A UV-C tower has a drum 605.4 mm across, and this is the surface that covers it and carries the lamp column. The datum is the centre.

- It must cover the drum and a surrounding lip of 610 mm outside diameter.
- The column stands on the centre, held by eight M6 bolts on a 54 mm radius, every 45° from 0°. A knock at the top puts up to 80 N·m into this joint. An octagonal silicone gasket, 127 mm across flats inside, seals the column's edge to this surface.
- A 150 mm doubler and four radial ribs support it from below.
- Eight lamp leads pass at 96 mm radius, at the bolts' angles, in sealing grommets made for 11 mm holes in 2 mm sheet.
- An earth post 7.1 mm across passes at (−11, 26) mm.
- It faces the lamps directly and is wiped with disinfectant; fluid must not reach the electrics below.
- Yearly need: 150.

This is a lid exposed to UV-C and cleaning fluid, so it is polished stainless 304. It is a plain laser-cut disc, 610 mm across, flush with the outside of the lip that is welded to it.

The thickness is 2 mm because the grommets grip that sheet. The doubler and ribs carry the column's moment, so the disc itself needn't be thicker.

All holes sit near the middle, and each is covered or sealed. The eight 6.6 mm bolt holes and the 10 mm earth-post hole lie under the column and inside its gasket: they reach 57.3 mm from the centre, and the gasket starts at 63.5 mm. The eight 11 mm lead holes start 90.5 mm from the centre, clear of the doubler's 75 mm edge, so the grommets seat on single sheet. There are no other openings where fluid could stand and drip through.

The model, in OpenSCAD:

```openscad
// Deck.

$fn = 96;

BASE_D = 610;
DECK_T = 2;
CLEAR_6 = 6.6;  // clearance hole
LAMPS = 8;
FACES = [for (k = [0 : LAMPS - 1]) k * 360 / LAMPS];
FOOT_BOLT_R = 54;
LEAD_R = 96;
GROMMET_HOLE = 11;
COLUMN_EARTH_AT = [-11, 26];
COLUMN_EARTH_HOLE = 10;

function xy(angle, r) = [r * cos(angle), r * sin(angle)];

FOOT_BOLTS = [for (a = FACES) xy(a, FOOT_BOLT_R)];
LEADS = [for (a = FACES) xy(a, LEAD_R)];

module holes(points, d) {
    for (p = points)
        translate(p) circle(d = d);
}

linear_extrude(DECK_T)
    difference() {
        circle(d = BASE_D, $fn = 360);
        holes(FOOT_BOLTS, CLEAR_6);
        holes([COLUMN_EARTH_AT], COLUMN_EARTH_HOLE);
        holes(LEADS, GROMMET_HOLE);
    }
```
